Two weights that work a motor's start switch swing on this part, which turns with the shaft at up to 3,000 r/min; 20,000 a year are wanted. Measured forward from a stop face on the shaft, it is pressed on a 31.06 mm seat and reaches no further than 30 mm; the weights, 18 mm wide, turn on 3 mm pins 22 mm ahead of the face and 32 mm from the axis, on opposite sides, and each pulls outward with up to 50 N. A 40 mm coil spring pushes back on it with about 40 N from 2 mm ahead of the face, a sliding collar with a 44.4 mm skirt stops against it there, the collar's 55.6 mm flanges pass between the pins, and nothing may turn beyond 39 mm radius, as the windings are near.

One piece of sheet can do all of this: a flat web on the shaft, with a pair of ears folded forward at each end to hold the pins. I blank it from 2 mm S355, fold the four ears over a mandrel and zinc plate it.

The web is a ring of 24.8 mm radius, enough to back the spring and to stop the collar's skirt, with two arms out to the ears. Its 31 mm bore is 0.06 mm tight on the shaft.

The ears stand 18.6 mm apart, which leaves the weights 0.6 mm of play. They are 8 mm deep and start 28 mm from the axis, just outside the collar's flanges. The weights pull them edgewise, where they are stiff: 25 N x 20 mm on a 2 x 8 mm section is about 23 MPa. The arms take the same pull flatwise, and are bent hardest: 50 N x 21 mm on a 15.4 x 2 mm section is about 102 MPa, still under a third of the 355 MPa at which S355 yields. The outermost corners turn at 37.7 mm, inside the 39 mm allowed.

The model, in CadQuery:

```python
"""Governor carrier. X is the shaft's axis and runs to the rear: the stop face is at x = 67.5, and the ears point forward, to -X."""

import cadquery as cq

GOVERNOR_D = 31
PIVOT_X = 45.5
PIVOT_R = 32
WEIGHT_W = 18
CARRIER_X, CARRIER_T, CARRIER_BEND, CARRIER_EAR = 65.5, 2, 1.6, 4
FORK = WEIGHT_W + 0.6


def carrier_web():
    """The flat middle of the carrier: a ring on the shaft and two arms."""
    plane = cq.Workplane("YZ", origin=(CARRIER_X, 0, 0))
    arms = plane.rect(FORK - 2 * CARRIER_BEND, 2 * (PIVOT_R + CARRIER_EAR)).extrude(CARRIER_T)
    return (
        plane.circle(PIVOT_R - CARRIER_EAR - 3.2)
        .extrude(CARRIER_T)
        .union(arms)
        .edges("|X")
        .filter(lambda e: abs(e.Center().z) < PIVOT_R and abs(e.Center().y) < FORK)
        .fillet(1)
        .cut(plane.circle(GOVERNOR_D / 2).extrude(CARRIER_T))
    )


inner, outer, back, tip = FORK / 2, FORK / 2 + CARRIER_T, CARRIER_X + CARRIER_T, PIVOT_X - CARRIER_EAR

start = cq.Workplane("XY", origin=(tip, 0, 0))
gap = (
    start.box(CARRIER_X - tip, 2 * inner, 40, centered=(False, True, False))
    .edges("|Z and >X")
    .fillet(CARRIER_BEND)
)
channel = (
    start.box(back - tip, 2 * outer, 40, centered=(False, True, False))
    .edges("|Z and >X")
    .fillet(CARRIER_BEND + CARRIER_T)
    .cut(gap)
)

fork = (
    cq.Workplane("XZ", origin=(PIVOT_X + 15, 0, PIVOT_R))
    .slot2D(30 + 2 * CARRIER_EAR, 2 * CARRIER_EAR)
    .moveTo(-15, 0)
    .circle(1.55)
    .extrude(outer + 1, both=True)
    .intersect(channel)
)

result = carrier_web().union(fork).union(fork.mirror("XY"))
```
